This shaft turns the forearm roll of a welding robot: it takes the drive from a belt pulley at the rear of the elbow to a hollow reducer at the front. Lengths run rearward from the reducer's input face. That input has a 54 mm rim to centre on and six M4 threads on a 45 circle. A 35 × 47 × 7 bearing sits from 245.2 to 252.2, then comes a loose spacer ring of 35.1 bore, and the pulley from 258.5 to 278.5 has a 34 bore and a 3 mm key, 10 long, centred at 264.5. A cable liner of 25 mm outside diameter runs right through the middle and must not be touched. The shaft turns at up to 2,450 rpm and carries 6 N·m at peak. 100 a year.

Everything is round and concentric, and cables pass through it, so it is a tube turned from C45. The 27 mm bore leaves 1 mm all round the cable liner.

At the front a 60 mm flange has a 3 mm deep recess that centres it on the reducer's rim, and six 4.5 holes through the 6 mm behind it. From there the tube is 37 across with 5 mm of wall. It steps down at 245.2, so the bearing has a shoulder. That journal is ground to 35.01, because the inner ring is pressed on, and it runs on to 258.2 under the spacer.

The pulley's seat is 33.98, small enough for the bearing to slide over it from the rear. Its key is sunk 1.8 deep, which leaves 1.7 mm of wall. That is thin, but 6 N·m at a 17 mm radius is only about 350 N on the key.

CAD program (build123d, mm):

```python
"""Drive tube. From the J4 reducer's input back to its pulley."""

import math
from collections import namedtuple
from build123d import *

X, Y, Z = Vector(1, 0, 0), Vector(0, 1, 0), Vector(0, 0, 1)
UNDER = (Align.CENTER, Align.CENTER, Align.MAX)
CLEAR = {3: 3.4, 4: 4.5, 5: 5.5, 6: 6.6, 8: 9, 10: 11, 12: 13.5, 16: 17.5}  # ISO 273 medium
TIGHT = 0.01
KEY_L = 10  # parallel keys DIN 6885 A
LEAD = 0.5  # lead-in chamfer
FLOAT = 0.3  # axial room of a floating bearing
Bolts = namedtuple("Bolts", "pcd count m start", defaults=[0])


def ring(bolts, centre=(0, 0, 0), axis=Z):
    """The places of a bolt circle about an axis."""
    u, v = (X, Y) if axis.Z else (Z, X) if axis.Y else (Y, Z)
    turns = [math.radians(bolts.start + 360 * k / bolts.count) for k in range(bolts.count)]
    return [Vector(centre) + (u * math.cos(a) + v * math.sin(a)) * (bolts.pcd / 2) for a in turns]


Wave = namedtuple("Wave", "size od flange bolts body depth face end bore shaft disc out hub drive ratio torque grams")
SW4 = Wave(32, 147, 11, Bolts(132, 12, 5), 115, 32.5, 25, 39.5, 36, 44, 97, Bolts(72, 12, 5), 54, Bolts(45, 6, 4), 50, 76, 4360)
PULLEY_W, PULLEY_HUB_L, PULLEY_KEY_Z = 12, 8, -8
Pulley = namedtuple("Pulley", "teeth bore hub key")
J4_PULLEY = Pulley(48, 34, 50, 3)
BEARING_6807 = (35, 47, 7)
ELBOW_BACK = -20
ELBOW_FRONT = 262
BACK_PLATE_T = 10
J4_TUBE_BORE = 27
J4_GAP = 6
Cut = namedtuple("Cut", "kind spots up d depth more")
CUTS = []


def sites(spots, up):
    return Locations(*[Plane(Vector(p), z_dir=up).location for p in spots])


def listed(kind, spots, up, d, depth, **more):
    CUTS.append(Cut(kind, [Vector(p) for p in spots], up, d, depth, more))


def hole(spots, up, d, depth):
    with sites(spots, up):
        Cylinder(d / 2, depth, align=UNDER, mode=Mode.SUBTRACT)


def drill(spots, up, d, depth, kind="drill"):
    """A plain hole; kind: drill, ream, or pierce (by laser, in the flat)."""
    listed(kind, spots, up, d, depth)
    hole(spots, up, d, depth)


def flat(centre, up, along, length, width, stock, corner=10):
    """An oblong machined face or pocket floor."""
    listed("flat", [Vector(centre) + up * stock], up, 2 * corner, stock, along=along, length=length, width=width)
    with BuildSketch(Plane(Vector(centre), x_dir=along, z_dir=up)) as outline:
        RectangleRounded(length, width, corner)
    extrude(outline.sketch, stock, mode=Mode.SUBTRACT)


def turned(profile, centre=(0, 0, 0), axis=Z, mode=Mode.ADD):
    """A revolve of (radius, height) corners; a third number rounds that corner."""
    frame = Plane(Vector(centre), z_dir=axis)
    with BuildSketch(Plane(frame.origin, x_dir=frame.x_dir, z_dir=-frame.y_dir)) as half:
        Polygon(*[p[:2] for p in profile], align=None)
        for r, h, radius in (p for p in profile if len(p) == 3):
            fillet(half.vertices().sort_by_distance((r, h, 0))[0], radius)
    revolve(half.sketch, Axis(frame.origin, axis), mode=mode)


def stepped(outside, inside=(), edge=LEAD):
    """The section of a turned piece from its (diameter, from, to) steps, with every outer corner chamfered."""
    low, high = outside[0][1], outside[-1][2]
    corners = [(d / 2, z) for d, *ends in outside for z in ends] + [(d / 2, z) for d, *ends in inside or [(0, low, high)] for z in ends][::-1]
    profile = []
    for a, b, c in zip(corners[-1:] + corners, corners, corners[1:] + corners[:1]):
        come, go = Vector(b) - Vector(a), Vector(c) - Vector(b)
        size = min(edge, 0.3 * come.length, 0.3 * go.length)
        ends = [Vector(b) - come.normalized() * size, Vector(b) + go.normalized() * size] if b[0] and size > 0.05 and come.cross(go).Z > 0 else [Vector(b)]
        profile += [(p.X, p.Y) for p in ends]
    return profile


def lathe(outside, inside=()):
    listed("lathe", [], Z, 0, 0, outside=outside, inside=inside)
    turned(stepped(outside, inside))


def key_top(shaft, key):
    """How far a DIN 6885 key stands from the axis."""
    return shaft / 2 + 0.4 * key


def key_floor(bore, key, z):
    return Vector(key_top(bore - 0.02, key) - key, 0, z)


def key_seat(bore, key, z):
    flat(key_floor(bore, key, z), X, Z, KEY_L + 0.1, key + 0.01, 0.6 * key, key / 2)


journal = ELBOW_FRONT - SW4.end - ELBOW_BACK + BACK_PLATE_T - BEARING_6807[2] - FLOAT
step = journal + BEARING_6807[2] + J4_GAP
end = step + FLOAT + PULLEY_HUB_L + PULLEY_W
with BuildPart() as tube:
    lathe([(SW4.hub + 6, -3, 6), (37, 6, journal), (BEARING_6807[0] + TIGHT, journal, step), (J4_PULLEY.bore - 0.02, step, end)], [(SW4.hub, -3, 0), (J4_TUBE_BORE, 0, end)])
    drill(ring(SW4.drive), -Z, CLEAR[4], 6)
    key_seat(J4_PULLEY.bore, J4_PULLEY.key, end - PULLEY_W / 2 + PULLEY_KEY_Z)

result = tube.part
```
